This piece carries a servo motor on its machine and holds the front bearing and the oil seal. Datum: the mounting face and the axis, with angles seen from the shaft end.

- Machine: 40 square face, recess 30 H7 and 3 deep, M4 screws at 135° and 315° on a circle of 46.
- Housing: starts 4 behind the face, bore 35.4, M2.5 threads at 45° and 225° on a circle of 46, 7.6 deep. A 2.5 dowel, fixed in your part, enters it at 10.6 right, 17.6 up.
- Bearing: 22 outside, 6 wide, front side 3.7 behind the face. It must slide; a wave washer 1.2 high pushes it back with 26 N.
- Seal: 10 x 16 x 4, outer end 1.5 ahead of the face.
- Winding: begins 10.2 behind the face.

The bearing brings 112 N across. The casing reaches 100 °C, with oil in front. Yearly need: 20,000.

Steps and pockets on both sides, 20,000 times a year, point to die casting in A380, with only the seats turned and the holes drilled.

The pilot is 29.99 and 2.5 high, so it doesn't touch the bottom of the recess. Behind the plate a spigot of 35.36 enters the housing. The bearing's boss ends 9.4 behind the face, 0.8 short of the winding, with about 1.9 of wall round a seat of 22.01 in which the bearing can float. A 1 mm lip with a hole of 12 stops the seal from leaving forwards.

A ring-shaped pocket between boss and spigot, and a shallower one in the pilot, keep the walls near 2 to 3 mm so that they cast soundly. The M2.5 heads must not touch the machine, so they sink 2.8 into the 4 mm plate, leaving 1.2 under them. The dowel hole is 2.48, for a press fit.

The model, in build123d:

```python
"""Front flange."""

import math
from build123d import *

FRAME = 40
CORNER = 3  # cut off each corner
EDGE_R = 0.6
FLANGE_T = 4
GROOVE_LIP = 13.2  # from the axis to the edges of a corner groove; the housing has two, for the M4 heads, this flange none
GROOVE_R = 3.65  # clears the head of an M4 socket screw
GROOVED = (135, 315)  # the diagonal with the mounting holes
SOLID = (45, 225)  # the diagonal with the casing screws
FRONT_SCREW_PCD = 46
DOWEL_AT = (10.6, 17.6)  # clocks the flange to the housing
DOWEL_D = 2.5
DOWEL_FIT = 0.02
PLATE_DRAFT, CORE_DRAFT, ROOT_R = 1.5, 3, 0.6
LEAD_IN = 0.4
SPIGOT_PLAY = 0.04
SPIGOT_H, SPIGOT_WALL = 2, 1.8
CLEAR = {2: 2.3, 2.5: 2.8, 3: 3.3}
PILOT_D, PILOT_H, PILOT_PLAY = 30, 2.5, 0.01
MOUNT_PCD, MOUNT_D = 46, 4.5
FACE_RECESS = (9.8, 13.2, 0.3)  # inner radius, outer radius, floor
SEAL_D = 16
SEAL_W = 4
FLANGE_LIP_D, FLANGE_LIP_T = 12, 1
FLANGE_BOSS_D, FLANGE_BOSS_L, FLANGE_WEB = 26.4, 9.4, 3
FRONT_HEAD_D, FRONT_HEAD_DEEP = 4.8, 2.8
FRONT_BEARING = (10, 22, 6, 13.8)  # 6900, floating
BEARING_PLAY = 0.01
FRONT_SEAT_D = FRONT_BEARING[1] + BEARING_PLAY
FRONT_BORE_D = 35.4
X_SEAL = PILOT_H - FLANGE_LIP_T
X_WAVE = X_SEAL - SEAL_W


def polar(radius, angle):
    return radius * math.cos(math.radians(angle)), radius * math.sin(math.radians(angle))


def lean(height, angle):
    return height * math.tan(math.radians(angle))


FRONT_SCREWS = [polar(FRONT_SCREW_PCD / 2, a) for a in SOLID]
MOUNT_HOLES = [polar(MOUNT_PCD / 2, a) for a in GROOVED]


def section(*points):
    """Half the section of a round feature, as (radius, z), or (radius, z, fillet) at a rounded corner."""
    with BuildSketch(Plane.XZ) as half:
        Polygon(*[p[:2] for p in points], align=None)
        for r, z, radius in (p for p in points if len(p) == 3):
            fillet(half.vertices().sort_by_distance((r, z))[0], radius)
    return half.sketch


def casing_outline(grooved=()):
    with BuildSketch() as outline:
        Rectangle(FRAME, FRAME)
        chamfer(outline.vertices(), CORNER)
        for angle in grooved:
            with Locations(polar(MOUNT_PCD / 2, angle)):
                Circle(GROOVE_R, mode=Mode.SUBTRACT)
            with Locations(polar((GROOVE_LIP + FRAME / 2) * math.sqrt(2), angle)):
                with Locations(Rotation(0, 0, angle - 45)):
                    RectangleRounded(FRAME, FRAME, GROOVE_R, mode=Mode.SUBTRACT)
        fillet([v for v in outline.vertices() if max(abs(v.X), abs(v.Y)) > FRAME / 2 - 0.01], EDGE_R)
    return outline.sketch


pilot, spigot, boss = (PILOT_D - PILOT_PLAY) / 2, (FRONT_BORE_D - SPIGOT_PLAY) / 2, FLANGE_BOSS_D / 2
seat, seal, lip, c = FRONT_SEAT_D / 2, SEAL_D / 2, FLANGE_LIP_D / 2, LEAD_IN
rim, inside = -FLANGE_T - SPIGOT_H, spigot - SPIGOT_WALL
inner, outer, floor = FACE_RECESS
with BuildPart() as flange:
    extrude(Plane.XY.offset(-FLANGE_T) * casing_outline(), FLANGE_T, taper=PLATE_DRAFT)
    revolve(section((0, 0), (pilot, 0), (pilot, PILOT_H - c), (pilot - c, PILOT_H), (0, PILOT_H)), Axis.Z)  # pilot
    revolve(section((0, -FLANGE_T), (spigot, -FLANGE_T), (spigot, rim + c), (spigot - c, rim), (0, rim)), Axis.Z)  # spigot
    revolve(section((0, -FLANGE_WEB), (boss, -FLANGE_WEB), (boss - lean(FLANGE_BOSS_L - FLANGE_WEB, CORE_DRAFT), -FLANGE_BOSS_L), (0, -FLANGE_BOSS_L)), Axis.Z)  # bearing boss
    revolve(section((boss - lean(-rim - FLANGE_WEB, CORE_DRAFT), rim), (inside, rim), (inside - lean(-rim - FLANGE_WEB, CORE_DRAFT), -FLANGE_WEB, ROOT_R), (boss, -FLANGE_WEB, ROOT_R)), Axis.Z, mode=Mode.SUBTRACT)
    slope = lean(PILOT_H - floor, 2 * CORE_DRAFT)
    revolve(section((inner, PILOT_H), (inner + slope, floor, ROOT_R), (outer - slope, floor, ROOT_R), (outer, PILOT_H)), Axis.Z, mode=Mode.SUBTRACT)  # cores the pilot out
    revolve(section((0, PILOT_H), (lip, PILOT_H), (lip, X_SEAL), (seal, X_SEAL), (seal, X_WAVE + c), (seal + c, X_WAVE), (seat, X_WAVE),
                    (seat, c - FLANGE_BOSS_L), (seat + c, -FLANGE_BOSS_L), (0, -FLANGE_BOSS_L)), Axis.Z, mode=Mode.SUBTRACT)  # seal and bearing seats
    with Locations(*MOUNT_HOLES):
        Hole(MOUNT_D / 2)
    with Locations(*FRONT_SCREWS):
        CounterBoreHole(CLEAR[2.5] / 2, FRONT_HEAD_D / 2, FRONT_HEAD_DEEP)
    with Locations(DOWEL_AT):
        Hole((DOWEL_D - DOWEL_FIT) / 2)

result = flange.part
```
